Over-centre latches hold the removable wing panels of a small aircraft. Their screws need something to bite, since the wing skin is only 0.5 mm thick and has foam under it at the keepers, and nothing at the latches.

Requirements, measured from the wing's joint face:
- Screws: 2.9 x 9.5 mm tapping screws at 13 and 27 mm under a latch, at 13 mm only under its keeper. The latch's base is 1.2 mm thick.
- A 6 mm rib stands directly behind the joint face.
- The upper skin above is very slightly curved. At the shallowest place 12 mm of depth is free between the skins.
- Pull along the span: 50 N for each latch, from a 2.5 kg panel hanging on two latches at 3.8 g.
- It is fitted before the wing is closed and can't be reached afterwards.
- One part should serve all latches and keepers: 800 a year.

Once the wing is closed, a loose nut could never be recovered, so the screws cut into a solid backing bonded under the skin. Plywood holds tapping screws well and glues readily, and a laser cuts the outline and pilot holes together.

Below the latch's base and the skin, a 9.5 mm screw has about 7.5 mm left. A 6 mm block lets its point come out below and still fits the 12 mm of depth. The point tapers over about 2.5 mm, so about 5 mm of full thread sit in the wood. The 50 N on one screw make 50 / (2.9 × 5) = 3.4 MPa.

The block is 28 x 18 mm. Its 504 mm² of glue area carry the pull at 0.1 MPa. It starts 0.5 mm behind the rib, which puts the two 2 mm pilot holes at 7.5 and 6.5 mm from its middle. Under a keeper the second hole stays empty, so one piece serves everywhere. It is left flat; glue fills the skin's slight curve.

CAD program (build123d, mm):

```python
"""Latch block. The origin is its middle, 20.5 mm behind the joint face; +X points away from that face."""

from build123d import *

PLY_THICK = 6
LATCH_SCREWS = (13, 27)
LATCH_BLOCK = (28, 18)
CUT = Mode.SUBTRACT


def plate(length, width, t, holes=(), radius=0):
    """A flat rectangle about the origin. holes: (x, y, d)."""
    with BuildPart() as p:
        with BuildSketch() as s:
            Rectangle(length, width)
            if radius:
                fillet(s.vertices(), radius)
            for x, y, d in holes:
                with Locations((x, y)):
                    Circle(d / 2, mode=CUT)
        extrude(amount=t / 2, both=True)
    return p.part


first = PLY_THICK + 0.5 + LATCH_BLOCK[0] / 2

result = plate(*LATCH_BLOCK, PLY_THICK, [(x - first, 0, 2) for x in LATCH_SCREWS])
```
